A pipette's volume dial should click at every microlitre and stay where it is set. We need the spring that does this by pressing on a turning acetal ring.

Distances are from the ring's axis. The ring has ten vertical flutes with a 2 mm radius. Their floors are at 6.15 mm and the lands between them at 6.5 mm, both at the flutes' lower end; at half the spring's height, draft makes them 0.04 mm less. On a land the spring should press with about 3 N; setting the volume may take 50 N mm in all, including thread friction.

The spring sits in a pocket beside the ring, 13.9 mm long and 6.8 mm high. The pocket's back wall is at 6.82 mm at half the spring's height and supports only the two ends, outside a 12 mm gap. In the gap there is 1.2 mm of free depth behind the wall's face. A lid closes the pocket, and the ring keeps the spring from coming out forwards.

One full adjustment is about 190 clicks, many times a day. 100,000 pipettes a year take one each.

The pocket leaves under 14 mm of length for a spring that must give 3 N and survive constant clicking. A thin leaf, supported at both ends and pressed in the middle, uses all of that length.

The leaf is 0.12 mm thick and 6.5 mm high. On the 12 mm span its rate is 48 x 190,000 x 0.000936 / 12³ = 4.9 N/mm. At 3 N the stress is (3 x 12 / 4) / (6.5 x 0.12² / 6), about 580 MPa. That calls for a hard-rolled spring steel, and stainless 301 also resists rust.

A V in the middle, 0.7 mm high, reaches past the leaf's straight parts into the flutes. Its rounded tip has a radius of about 0.9 mm, so it touches the floor of a 2 mm flute.

The bend at the V's tip is 83°, 3° more than the two lower bends together. With 80° the arms are in line and the spring presses too lightly: at half height the V's free tip is at 6.82 - 0.12 - 0.72 = 5.98 mm, so a land at 6.46 mm pushes it back by 0.48 mm, which gives 2.4 N instead of 3 N. With 83° each 6 mm arm leans by 1.5° and brings the tip 0.16 mm forward, which gives 0.64 x 4.9 = 3.1 N at about 600 MPa.

The leaf is sheared from strip of its own height and formed on a multi-slide. Bend radii of 0.8 mm are over six thicknesses, which the hard strip takes without cracking. At 13.6 mm long it has 0.15 mm of play at each end.

CAD program (FreeCAD, mm):

```python
"""Click spring. A leaf with a V in its middle, drawn free

The origin is at mid-length on the lower edge, 0.72 mm behind the V's tip and, while the
spring is free, about 6.5 mm from the ring's axis. The V points to -X, towards that axis; Z is up.
"""

from math import cos, radians, sin
import FreeCAD as App
import Part
from FreeCAD import Vector

LEAF_T = 0.12
LEAF_H = 6.5
LEAF_L = 13.6
LEAF_R = 0.8
LEAF_FLAT = 0.5
LEAF_ANGLE = 40
LEAF_FREE = 3  # degrees that the V's tip is bent beyond twice LEAF_ANGLE, for 3 N on a land

r = LEAF_R + LEAF_T / 2
a = radians(LEAF_ANGLE)
half_v = 2 * r * sin(a) + LEAF_FLAT * cos(a)

# Centres of the lower bend and of the V's tip
bend = Vector(LEAF_T / 2 - r, -half_v, 0)
tip = Vector(bend.x + 2 * r * cos(a) - LEAF_FLAT * sin(a), 0, 0)


def lean(p):
    """The point turned about the V's tip by half of LEAF_FREE, so that the arm leans back"""
    return tip + App.Rotation(Vector(0, 0, 1), LEAF_FREE / 2).multVec(p - tip)


def flip(p):
    """The point on the other half of the leaf"""
    return Vector(p.x, -p.y, p.z)


def side(d):
    """One long side of the leaf, at d from its middle line"""
    out = Vector(cos(a), sin(a), 0)
    foot = lean(Vector(LEAF_T / 2 + d, -LEAF_L / 2, 0))
    bend_start = lean(Vector(LEAF_T / 2 + d, -half_v, 0))
    bend_mid = lean(bend + Vector(cos(a / 2), sin(a / 2), 0) * (r + d))
    bend_end = lean(bend + out * (r + d))
    flank_end = lean(tip - out * (r - d))
    tip_mid = tip - Vector(r - d, 0, 0)
    return [
        Part.LineSegment(foot, bend_start).toShape(),
        Part.Arc(bend_start, bend_mid, bend_end).toShape(),
        Part.LineSegment(bend_end, flank_end).toShape(),
        Part.Arc(flank_end, tip_mid, flip(flank_end)).toShape(),
        Part.LineSegment(flip(flank_end), flip(bend_end)).toShape(),
        Part.Arc(flip(bend_end), flip(bend_mid), flip(bend_start)).toShape(),
        Part.LineSegment(flip(bend_start), flip(foot)).toShape(),
    ]


corners = [lean(Vector(x, -LEAF_L / 2, 0)) for x in (0, LEAF_T)]
ends = [
    Part.LineSegment(corners[0], corners[1]).toShape(),
    Part.LineSegment(flip(corners[0]), flip(corners[1])).toShape(),
]
edges = side(LEAF_T / 2) + side(-LEAF_T / 2) + ends
profile = Part.Wire(Part.sortEdges(edges)[0])
leaf = Part.Face(profile).extrude(Vector(0, 0, LEAF_H))

result = leaf
Part.show(result)
```
